A glue valve is worked by a small air cylinder. Design the part that closes the cylinder's top, lets in the shutting air and limits the piston's stroke.

Depths are from the cylinder's top face, on its axis.

- The cylinder is 29 mm in diameter. It has an M22x1 thread from depth 1.2 to 9, and above it a recess of 25.8 diameter for a 22 x 1.5 O-ring.
- The piston has a flat boss, 8 in diameter, at depth 22 when shut. It must stop after rising 2 mm.
- A spring, 14 outside and 10.6 inside, stands on the piston at depth 26. It must be 19 long when shut, where it pushes with 62 N, and 77 N when open.
- The air fitting has an M5 thread, 3.5 long, and stands on the axis.
- Air: up to 0.9 MPa. The piston meets its stop with up to 194 N.
- A wall stands 21 from the axis.
- 500 a year.

Apart from two spanner holes, its features are round and on one axis, so it is turned from 6061-T6 bar at both ends and hard anodised, 25 µm, for the stop's wear.

A 29 mm flange, 6 mm thick, lies on the cylinder and shuts the O-ring in its recess. The threaded spigot ends at depth 7, which gives the spring its 19 mm. From there a pin, 8 mm in diameter, passes down inside the spring to depth 20 and stops the piston after 2 mm. Its end face takes 194 N on 29 mm², 7 MPa.

Air enters an M5 thread and runs through a 3.5 mm bore to the pin's end. The raised piston covers that bore, but the spring's 77 N starts it moving.

Air on the recess's full diameter pushes with 0.9 x 523 = 470 N, little for an M22 thread. A relief under the flange lets it seat. Two 2.5 mm holes take a pin spanner, as the wall leaves little room for a wrench.

The model, in build123d:

```python
"""Valve cap. Z points up along its axis, and the cylinder's top face lies at z = 82: depth 20 is z = 62."""

import math
from typing import NamedTuple
from build123d import *

UP = Vector(0, 0, 1)
DOWN = -UP
BOTH = (-1, 1)
STANDING = (Align.CENTER, Align.CENTER, Align.MIN)
CUT = Mode.SUBTRACT
PITCH = {3: 0.5, 4: 0.7, 5: 0.8, 6: 1.0, 8: 1.25, 10: 1.5, 12: 1.75}
DRILL_POINT = 118


class Holes(NamedTuple):
    """A pattern of like holes: their mouths, and the way into the metal."""
    at: list
    way: Vector
    d: float
    depth: float
    blind: bool = False
    thread: float = 0
    thread_depth: float = 0
    pitch: float = 0
    bore: float = 0
    bore_depth: float = 0
    sink: float = 0
    reamed: bool = False
    flat: bool = False
    stretch: Vector = None  # a slot: from the centre of one end to that of the other


def drilled(d, at, way, depth, **more):
    return Holes([Vector(p) for p in at], way, d, depth, **more)


def tapped(m, at, way, length, blind=True, pitch=None):
    pitch = pitch or PITCH[m]
    return drilled(round(m - pitch, 1), at, way, length + 3 * pitch * blind, blind=blind, thread=m, thread_depth=length, pitch=pitch)


def slot_of(h, at):
    """The mouth of a slot."""
    with BuildSketch(Plane(at, h.stretch, h.way)) as mouth:
        SlotCenterToCenter(h.stretch.length, h.d)
    return mouth.sketch


def point_of(d):
    """Length of a twist drill's point."""
    return d / 2 / math.tan(math.radians(DRILL_POINT / 2))


def drill(*patterns):
    """Cuts the patterns from the part being built."""
    for h in patterns:
        if h.stretch:
            for p in h.at:
                extrude(slot_of(h, p), h.depth, dir=h.way, mode=CUT)
            continue
        mouths = [Plane(p, z_dir=h.way) for p in h.at]
        with Locations(*mouths):
            if h.blind or not h.thread:
                Cylinder(h.d / 2, h.depth, align=STANDING, mode=CUT)
            if h.thread:
                Cylinder(h.thread / 2, h.thread_depth, align=STANDING, mode=CUT)
            if h.bore:
                Cylinder(h.bore / 2, h.bore_depth, align=STANDING, mode=CUT)
            if h.sink:
                Cone(h.sink / 2, h.d / 2, (h.sink - h.d) / 2, align=STANDING, mode=CUT)
        if h.blind and not h.flat:
            with Locations(*[m.offset(h.depth) for m in mouths]):
                Cone(h.d / 2, 0, point_of(h.d), align=STANDING, mode=CUT)


def outline(points, *voids, plane=Plane.XY):
    """A polygon less its voids; a third number rounds that corner."""
    with BuildSketch(plane) as sketch:
        for loop, mode in [(points, Mode.ADD), *[(v, CUT) for v in voids]]:
            with BuildSketch(mode=Mode.PRIVATE) as face:
                Polygon(*[p[:2] for p in anticlockwise(loop)], align=None)
                for radius in {p[2] for p in loop if len(p) > 2}:
                    corners = [Vector(p[:2]) for p in loop if p[2:] == (radius,)]
                    fillet([v for v in face.vertices() if any((Vector(v) - c).length < 1e-4 for c in corners)], radius)
            add(face.sketch, mode=mode)
    return sketch.sketch


def anticlockwise(loop):
    area = sum(p[0] * q[1] - q[0] * p[1] for p, q in zip(loop, loop[1:] + loop[:1]))
    return loop if area > 0 else loop[::-1]


def oblong(u0, u1, v0, v1, radius=0):
    return [(u, v, radius) if radius else (u, v) for u, v in ((u0, v0), (u1, v0), (u1, v1), (u0, v1))]


def turned(profile, mode=Mode.ADD):
    """A round body about Z from (diameter, z) corners."""
    revolve(outline([(p[0] / 2, *p[1:]) for p in profile], plane=Plane.XZ), Axis.Z, mode=mode)


def groove(d, z0, z1):
    turned(oblong(d, d + 40, z0, z1), CUT)


valve_d = 29
barrel_top = 82
valve_cap_t = 6
needle_lift = 2
tie_screw_x = 10.5
piston_z = 48
piston_h = 8
cap_thread = 22
cap_thread_h = 7
stop_d = 8
piston_top = piston_h + 4
cap_top, cap_spigot_z, stop_z = barrel_top + valve_cap_t, barrel_top - cap_thread_h, piston_z + piston_top + needle_lift
cap_outside = [(stop_d - 1, stop_z), (stop_d, stop_z + 0.5), (stop_d, cap_spigot_z), (cap_thread - 1.4, cap_spigot_z), (cap_thread, cap_spigot_z + 0.7), (cap_thread, barrel_top),
               (valve_d, barrel_top), (valve_d, cap_top - 0.5), (valve_d - 1, cap_top)]
valve_cap_holes = {
    "port": tapped(5, [(0, 0, cap_top)], DOWN, 6),
    "spanner": drilled(2.5, [(s * tie_screw_x, 0, cap_top) for s in BOTH], DOWN, 3, blind=True),
}
air_way, cap_relief = 3.5, (cap_thread - 1.4, barrel_top - 1.6, barrel_top)

with BuildPart() as cap:
    turned([(air_way, stop_z), *cap_outside, (air_way, cap_top)])
    groove(*cap_relief)
    drill(*valve_cap_holes.values())

result = cap.part
```
